Gripper hoses and wires end on top of a robot's elbow, where the user plugs in. This part holds their connectors. Lengths run forward, towards the gripper, from the elbow's rear face.

- Roof: flat, 108 mm long, with four M5 threads, 9 deep, at 11 and 79 mm and 60 mm either side of the middle.
- In the middle of the roof a gauge slot runs from 99 mm to the front edge. Nothing may stand on it.
- Connectors, all facing forward: one M25 socket (nut 30 mm across flats) and three M18 unions (21 mm across flats) for 10 mm hose. They reach 16 mm behind their panel.
- The lines arrive from behind, about 30 mm above the roof, and need room to bend before the panel. They move slightly and may not chafe.
- Up to 20 mm may hang over the rear face.
- It has to take careless plugging and a tug on a hose.
- 300 a year.

A plain angle would hold the connectors but flex when they are pushed in. I fold 2.28 mm steel sheet into an open-sided box, 114 mm long, 164 wide and 59 high, so the rear wall and top brace the front one.

The box is longer than the roof, so feet turned outwards would hang in the air. They turn inwards, 30 mm at the front and 34 at the rear, over the M5 threads. The screws slide in from the open sides, and a key reaches them through 5.5 mm holes in the top.

In the front wall a 25.5 mm hole takes the socket and three of 18.5 mm take the unions. The unions are 25 mm apart, just enough for 21 mm hexagons to turn. The rear wall has one window, 104 x 28 mm with 9 mm corners, for all four lines; a rubber edge strip keeps them from chafing. Laser cutting and four bends need no tooling.

CAD program (build123d, mm):

```python
"""Elbow plate. z = 0 is the elbow's roof and x = 0 its rear face; forward is -x."""

from dataclasses import dataclass
from build123d import *

CLEAR = {3: 3.4, 4: 4.5, 5: 5.5, 6: 6.6, 8: 9, 10: 11, 12: 13.5, 16: 17.5, 20: 22}
HUNG = (Align.CENTER, Align.CENTER, Align.MAX)


def oblong(x0, x1, y0, y1, radius=0):
    return [(x0, y0, radius), (x1, y0, radius), (x1, y1, radius), (x0, y1, radius)]


@dataclass(frozen=True)
class Side:
    """A face of a piece, square to an axis. Points on it are (y, z), (x, z) or (x, y)."""
    way: str  # out of the metal
    level: float

    @property
    def normal(self):
        return Vector(*(int(self.way[0] + "1") * (axis == self.way[1]) for axis in "XYZ"))

    def point(self, at=(0, 0), out=0):
        place = list(at[:2])
        place.insert("XYZ".index(self.way[1]), self.level)
        return Vector(*place) + self.normal * out

    def place(self, at=(0, 0), out=0):
        return Plane(self.point(at, out), x_dir=(0, 1, 0) if self.way[1] == "X" else (1, 0, 0), z_dir=self.normal).location


def outline(points):
    """A sketch through corners (x, y) or (x, y, radius)."""
    area = sum(a[0] * b[1] - b[0] * a[1] for a, b in zip(points, [*points[1:], points[0]]))
    with BuildSketch() as sketch:
        Polygon(*(p[:2] for p in (points if area > 0 else points[::-1])), align=None)
        for x, y, *radius in points:
            if radius and radius[0]:
                fillet(sketch.vertices().sort_by_distance((x, y, 0))[0], radius[0])
    return sketch.sketch


def prism(points, side, height, taper=0):
    """The outline on that side, drawn out of it by height."""
    plane = {"X": Plane.YZ.offset(side.level), "Y": Plane.XZ.offset(-side.level), "Z": Plane.XY.offset(side.level)}[side.way[1]]
    with BuildPart() as part:
        extrude(plane * outline(points), amount=height, dir=side.normal, taper=taper)
    return part.part


PLATE_ROWS = (-79, -11)
PLATE_BOLTS = [(x, y) for x in PLATE_ROWS for y in (-60, 60)]
SIGNAL_THREAD = 25
UNION_THREAD = 18
THIN_SHEET = 2.28
PLATE_X, PLATE_HALF, PLATE_HEIGHT, PLATE_FEET = (-99, 15), 82, 59, (30, 34)
PLATE_SOCKET, PLATE_UNIONS = (13, 32), [(y, 32) for y in (-19, -44, -69)]
PLATE_WINDOW = (-77, 27, 18, 46, 9)
PLATE_HOLES = [((x, y), 9 if y == 20 else 5.5) for x in PLATE_ROWS for y in (-60, -20, 20, 60)]  # a key reaches the plate's screws through the outer four

t, (front, back), top = THIN_SHEET, PLATE_X, PLATE_HEIGHT
outer = [(front + PLATE_FEET[0], 0), (front, 0, 2 * t), (front, top, 2 * t), (back, top, 2 * t), (back, 0, 2 * t), (back - PLATE_FEET[1], 0)]
inner = [(back - PLATE_FEET[1], t), (back - t, t, t), (back - t, top - t, t), (front + t, top - t, t), (front + t, t, t), (front + PLATE_FEET[0], t)]
with BuildPart() as plate:
    add(prism(outer + inner, Side("+Y", -PLATE_HALF), 2 * PLATE_HALF))
    add(prism(oblong(*PLATE_WINDOW), Side("+X", back - t), t), mode=Mode.SUBTRACT)
    for side, at, d in (*((Side("+Z", top), p, d) for p, d in PLATE_HOLES), *((Side("+Z", t), p, CLEAR[5]) for p in PLATE_BOLTS),
                        (Side("-X", front), PLATE_SOCKET, SIGNAL_THREAD + 0.5), *((Side("-X", front), p, UNION_THREAD + 0.5) for p in PLATE_UNIONS)):
        with Locations(side.place(at)):
            Cylinder(d / 2, t, align=HUNG, mode=Mode.SUBTRACT)

result = plate.part
```
